In a robot's shoulder the servo and its reducer stand well apart on one axis. This part brings the motor's torque across the gap and is the reducer's sun gear.

- Datum: the motor's flange face. The motor's pilot stands 5 mm proud of it, round the shaft.
- Motor shaft: Ø22, 55 mm long, 6 mm key from 8 to 36 mm, M6 thread 20 mm deep in the end.
- A Ø50 lip seal runs on the part from 6 to 14 mm. The part goes in and out through it.
- The reducer's rear face is at 104 mm. Its crank gears, 48 teeth of module 1.5, can be reached between 105 and 142 mm. The ratio needs 12 teeth on this part, with a profile shift of +0.5.
- Torque is 9.6 N m steady and 29 N m peak, reversing, at up to 4,290 rpm in grease.
- Yearly need: 300.

The long gap decides the shape: a stepped shaft, 125 mm long, made in one piece with its teeth. It is turned and hobbed from 16MnCr5, then case hardened and ground, for small teeth under reversing load.

From the motor it steps from a Ø50 seal track to a Ø36 body, and then to a Ø15 neck that enters the reducer. The neck is just under the Ø15.75 tooth roots, so the hob runs out freely. It is the weakest section: 29 N m over 638 mm³ gives 45 MPa in shear.

Twelve teeth would be undercut without a shift of about 0.3, so the given 0.5 is enough. It also makes the tips narrow, and I shorten them to Ø22.2 to keep a land.

A long M6 screw runs through to the shaft. Its head stays on the end face, because an Ø11 counterbore would leave only 2.4 mm under the roots.

The keyway ends 33 mm from the mouth, inside the blind bore. A slotting tool can't run out in solid metal, so the bore has a groove there, from 33 to 37 mm. It is Ø29, because the keyway's corners reach Ø28.3. That leaves 3.5 mm of wall in the Ø36 body, where 29 N m over 5,303 mm³ gives only 5.5 MPa.

The part in CadQuery (millimetres):

```python
"""J2 pinion. Its mouth, on z = 0, is 5.5 mm from the motor's flange face, and +z points to the reducer."""

import math
import cadquery as cq

DRILLED = 13  # smaller holes in turned pieces are left as drilled
CLEAR = {3: 3.4, 4: 4.5, 5: 5.5, 6: 6.6, 8: 9, 10: 11, 12: 13.5, 16: 18}
HEAD = {3: 5.5, 4: 7, 5: 8.5, 6: 10, 8: 13, 10: 16, 12: 18, 16: 24}  # ISO 4762
SERVO_130 = dict(spigot=5, shaft=22, out=55, key=6, tap=6)
SEAL_50 = (50, 72, 8)
RELIEF_D, RELIEF_W = 29, 4  # groove in the bore, where the keyway's slotting tool runs out


def polar(r, degrees):
    return r * math.cos(math.radians(degrees)), r * math.sin(math.radians(degrees))


def teeth(plane, module, count, shift=0, backlash=0.1):
    """The section of a 20 degree spur gear, with a tooth on +x; shift: of the profile, in modules."""
    pitch, thick = module * count / 2, module * (math.pi / 2 + 2 * shift * math.tan(math.radians(20)))
    base, tip, root = pitch * math.cos(math.radians(20)), pitch + (1 + shift) * module, pitch - (1.25 - shift) * module
    involute = lambda r: math.tan(a := math.acos(min(base / r, 1))) - a
    half = lambda r: math.degrees((thick - backlash) / (2 * pitch) + involute(pitch) - involute(r))
    low = max(base, root)
    radii = [low + (tip - low) * f for f in (0, 0.15, 0.4, 0.7, 1)]
    section = plane.moveTo(*polar(root, -half(low)))
    for turn in (360 * k / count for k in range(count)):
        rise, fall = ([polar(r, turn + side * half(r)) for r in radii] for side in (-1, 1))
        if base > root:
            section = section.lineTo(*rise[0])
        section = section.spline(rise[1:], includeCurrent=True)
        section = section.threePointArc(polar(tip, turn), fall[-1])
        section = section.spline(fall[-2::-1], includeCurrent=True)
        if base > root:
            section = section.lineTo(*polar(root, turn + half(low)))
        section = section.threePointArc(polar(root, turn + 180 / count), polar(root, turn + 360 / count - half(low)))
    return section.close()


def contour(steps, inside=False, edge=0.5):
    """Radius and z along stepped diameters, with the outer corners chamfered."""
    way, points = -1 if inside else 1, []
    for k, (d, z0, z1) in enumerate(steps):
        r = d / 2
        free = [d >= DRILLED and (not 0 <= i < len(steps) or way * (d - steps[i][0]) > 2.5 * edge) for i in (k - 1, k + 1)]
        points += [(r - way * edge, z0), (r, z0 + edge)] if free[0] else [(r, z0)]
        points += [(r, z1 - edge), (r - way * edge, z1)] if free[1] else [(r, z1)]
    return points


def lathed(outside, inside):  # each a list of (diameter, z from, z to), rising in z
    """The solid of a turned piece, about z."""
    points = contour(outside) + contour(inside, True)[::-1]
    return cq.Workplane("XZ").polyline(points).close().revolve(360, (0, 0, 0), (0, 1, 0))


def pinion_sizes(motor, outside, module, count, shift=0, topped=0):
    """A pinion that is keyed on a servo's shaft and drawn onto its end by a screw, whose head is sunk where the teeth leave room. Its mouth stands on z = 0."""
    start, (_, face, length) = motor["spigot"] + 0.5, outside[-1]
    shaft, tap = motor["shaft"], motor["tap"]
    floor = motor["out"] - start
    sunk = module * count > 2 * HEAD[tap]
    seat = floor + (14 if tap > 5 else 4.5) if sunk else length
    slot = min(1.5 * shaft, floor - 5)
    relief = slot + RELIEF_W
    inside = [(shaft, 0, slot), (RELIEF_D, slot, relief), (shaft, relief, floor), (CLEAR[tap], floor, seat)] + [(HEAD[tap] + 1, seat, length)] * sunk
    return dict(module=module, count=count, shift=shift, face=face, length=length, key=motor["key"], keyway=slot, key_top=shaft / 2 + 0.47 * motor["key"],
                outside=[*outside[:-1], (module * (count + 2 + 2 * shift - 2 * topped), face, length)], inside=inside)


J2_PINION = pinion_sizes(SERVO_130, [(SEAL_50[0], 0, 34), (36, 34, 82), (15, 82, 103), (0, 103, 125)], 1.5, 12, 0.5, topped=0.1)  # its tips are shortened, in modules, to keep a land


def hob(module, count, start, end, shift=0):
    gear = teeth(cq.Workplane("XY", origin=(0, 0, start - 1)), module, count, shift).extrude(end - start + 2)
    return cq.Workplane("XY", origin=(0, 0, start)).circle(module * (count + 4) / 2).extrude(end - start).cut(gear)


def keyway(width, top, start, end):
    return cq.Workplane("XY", origin=(0, 0, start)).box(top, width, end - start, centered=(False, True, False))


p = J2_PINION

result = (
    lathed(p["outside"], p["inside"])
    .cut(hob(p["module"], p["count"], p["face"], p["length"], p["shift"]))
    .cut(keyway(p["key"], p["key_top"], 0, p["keyway"] + 1))  # it opens into the groove
)
```
